- Closes the side of a robot's shoulder housing from which the arm's drive flange comes out. 150 a year.
- Datum: the housing's centre line, z from its lower edge, x from the swing axis.
- Behind it: an aluminium plate with its face at x 59, spanning z 45 to 143, with M3 threads at y ±47 and z 72 and 134. Below it the edge of a deck, also at x 59, from z 33 to 45.
- Around it: front and rear panels with inner faces at y ±54, and a roof with its underside at z 143.
- The drive flange, 40 mm across, turns at y 0, z 98.
- The arm's root sweeps past at x 65. Its screw heads reach in to x 62.8, and circle the flange's axis at radii of 31, 39 and more than 100 mm. Nothing may touch root or heads.
- Must keep fingers from the belt below z 33.
- Indoors; no load but a knock.

Only 6 mm lies between the plate and the sweeping arm. A 2 mm sheet flat on the plate leaves 4 mm to the root and 1.8 mm to its screw heads. The cover's own button-head M3 screws stand 1.65 mm proud, but they sit 54 and 59 mm from the flange's axis, where none of the root's heads pass.

The cover is laser-cut aluminium, 107.6 x 142.6 mm, with 0.2 mm left at each edge so that it drops between the neighbouring panels after powder coating. Plate and deck back it down to z 33. The lower 33 mm hangs free in front of the belt, and at that length 2 mm sheet is stiff enough for a pushed finger.

The opening for the flange is 44 mm, a 2 mm gap all round, too narrow for a finger. Four 3.4 mm holes match the plate's threads. They sit near the edges at y ±47, well clear of the opening.

The model, in build123d:

```python
"""Side cover."""

from build123d import *

X = Vector(1, 0, 0)
CUT = Mode.SUBTRACT
CLEAR = {2.5: 2.9, 2.9: 3.4, 3: 3.4, 4: 4.5, 5: 5.5, 6: 6.6, 8: 9, 10: 11}


def aim(point, way):
    """A place at point whose z axis runs along way: where a screw's head bears."""
    return Plane(point, z_dir=way).location


SWING_Z, SHOULDER_Z = 982, 1080
SHEET_T = 2
CASE_RIGHT = 61
CASE_Y = 56
CASE_TOP = 145
CASE_IN = CASE_Y - SHEET_T
AXIS_H = SHOULDER_Z - SWING_Z
OUTPUT_D = 40
SIDE_SCREWS = [aim((CASE_RIGHT, y, z), X) for y in (-47, 47) for z in (AXIS_H - 26, AXIS_H + 36)]


def rod(d, z0, z1, mode=Mode.ADD):
    with Locations((0, 0, (z0 + z1) / 2)):
        Cylinder(d / 2, abs(z1 - z0), mode=mode)


def drill(places, d, depth, start=0):
    """Holes from start below each screw place, depth deep."""
    with Locations(*places):
        rod(d, -start, -start - depth, CUT)


def rounded(x0, x1, y0, y1, radius, plane=Plane.XY):
    """A sketch of a rectangle with round corners."""
    with BuildSketch(plane) as sketch:
        with Locations(((x0 + x1) / 2, (y0 + y1) / 2)):
            RectangleRounded(abs(x1 - x0), abs(y1 - y0), radius)
    return sketch.sketch


with BuildPart() as cover:
    extrude(rounded(0.2 - CASE_IN, CASE_IN - 0.2, 0.2, CASE_TOP - SHEET_T - 0.2, 2, Plane.YZ.offset(CASE_RIGHT - SHEET_T)), SHEET_T)
    drill([aim((CASE_RIGHT, 0, AXIS_H), X)], OUTPUT_D + 4, SHEET_T)
    drill(SIDE_SCREWS, CLEAR[3], SHEET_T)

result = cover.part
```
